Needed: a push button that frees one end of a crib's top bar, but only after the bar has been lifted. Distances are outward from the bar's front face, heights from the button's axis. It sits in a round cavity, 21.7 mm wide at its floor, which is 2 mm out. A rim with a 19.4 mm opening spans 10.5 to 12 mm out and must keep the button in. A 15 mm spring, 12 mm inside, stands on the floor, 11.5 mm long when fitted. A hole in the floor, 6.1 x 2.8 mm, is centred 4.1 mm up. Behind it is wood from 2.5 mm upward at rest, and only from 6 mm upward once the bar is lifted. Pressed 2.5 mm, the button must push a steel catch, whose end is 13 mm out, by 2 mm. The catch, 10 mm wide and 1.5 mm thick, runs 1.5 mm below the axis through the middle of a 7.8 mm post, which rises inside the spring from the floor to 8 mm out; the button must clear this post. A full press takes 57 N; at rest, the same push must not free the catch. 6,000 a year.

Acetal slides well in a plastic cavity and moulds cleanly in a shape with draft, so I use it here. The visible part is 19 mm across and stands 3.5 mm proud of the rim, so a full press still leaves 1 mm showing. A 21.4 mm brim under the rim keeps it in, and its lower face meets the floor after 2.5 mm.

The lock is a lug, 5.5 x 2.2 mm, that runs down inside the spring and through the floor's hole to 0.3 mm from the wood. At rest it meets the wood before the button has closed its 0.5 mm gap to the catch. With the bar lifted, it passes 0.8 mm below the wood. A 57 N push puts at most about 6 MPa on the lug's tip. A 15.8 mm pocket takes the spring and leaves a 2 mm top. One side of the brim is cut flat, so that the gate's stub stays off the cavity's wall.

CAD program (FreeCAD, mm):

```python
"""Button."""

import math

import FreeCAD as App
import Part
from FreeCAD import Vector

WALL = 2
CUP_H = 12
BUTTON_D = 19
BUTTON_TOP = 15.5
PRESS = 2.5
RIM_T, BRIM_D = 1.5, 21.4  # the cup's rim is formed over the button's brim
GATE_X = 10  # a flat on the brim keeps the gate's stub off the cup's wall
LUG_W, LUG_T, LUG_Y, LUG_PLAY = 5.5, 2.2, 4.1, 0.3  # the button's lug meets the wood until the bar is lifted
SPRING_D = 15
SPRING_L = BUTTON_TOP - 2 * WALL

Z = Vector(0, 0, 1)


def draft(height, angle):
    return height * math.tan(math.radians(angle))


brim_z, brim_top = WALL + PRESS, CUP_H - RIM_T
brim_h = brim_top - brim_z
brim_draft = draft(brim_h, 0.5)
brim = Part.makeCone(BRIM_D / 2, BRIM_D / 2 - brim_draft, brim_h, Vector(0, 0, brim_z))
y = -BRIM_D / 2
gate = Part.Face(
    Part.makePolygon(
        [
            Vector(GATE_X, y, brim_z),
            Vector(BRIM_D, y, brim_z),
            Vector(BRIM_D, y, brim_top),
            Vector(GATE_X - brim_draft, y, brim_top),
            Vector(GATE_X, y, brim_z),
        ]
    )
).extrude(Vector(0, BRIM_D, 0))
brim = brim.cut(gate)

head_h = BUTTON_TOP - CUP_H + RIM_T
head = Part.makeCone(BUTTON_D / 2, BUTTON_D / 2 - draft(head_h, 1), head_h, Vector(0, 0, CUP_H - RIM_T))
head = head.makeFillet(2, [e for e in head.Edges if e.BoundBox.ZMin > BUTTON_TOP - 0.1])

room_r = SPRING_D / 2 + 0.4
room_h = SPRING_L - PRESS
spring_room = Part.makeCone(room_r, room_r - draft(room_h, 1), room_h, Vector(0, 0, WALL + PRESS))

lug_top = BUTTON_TOP - WALL
lug_h = lug_top - LUG_PLAY
lug_r = LUG_T / 2
lug_tip_r = lug_r - draft(lug_h, 0.5)
lug_x = (LUG_W - LUG_T) / 2
lug_end = Part.makeCone(lug_tip_r, lug_r, lug_h, Vector(0, 0, LUG_PLAY), Z, 180)
right = lug_end.rotated(Vector(0, 0, 0), Z, -90).translated(Vector(lug_x, LUG_Y, 0))
left = lug_end.rotated(Vector(0, 0, 0), Z, 90).translated(Vector(-lug_x, LUG_Y, 0))
middle = Part.Face(
    Part.makePolygon(
        [
            Vector(-lug_x, LUG_Y - lug_tip_r, LUG_PLAY),
            Vector(-lug_x, LUG_Y + lug_tip_r, LUG_PLAY),
            Vector(-lug_x, LUG_Y + lug_r, lug_top),
            Vector(-lug_x, LUG_Y - lug_r, lug_top),
            Vector(-lug_x, LUG_Y - lug_tip_r, LUG_PLAY),
        ]
    )
).extrude(Vector(2 * lug_x, 0, 0))
lug = middle.multiFuse([left, right]).removeSplitter()

result = brim.fuse(head).cut(spring_room).fuse(lug).removeSplitter()
Part.show(result)
```
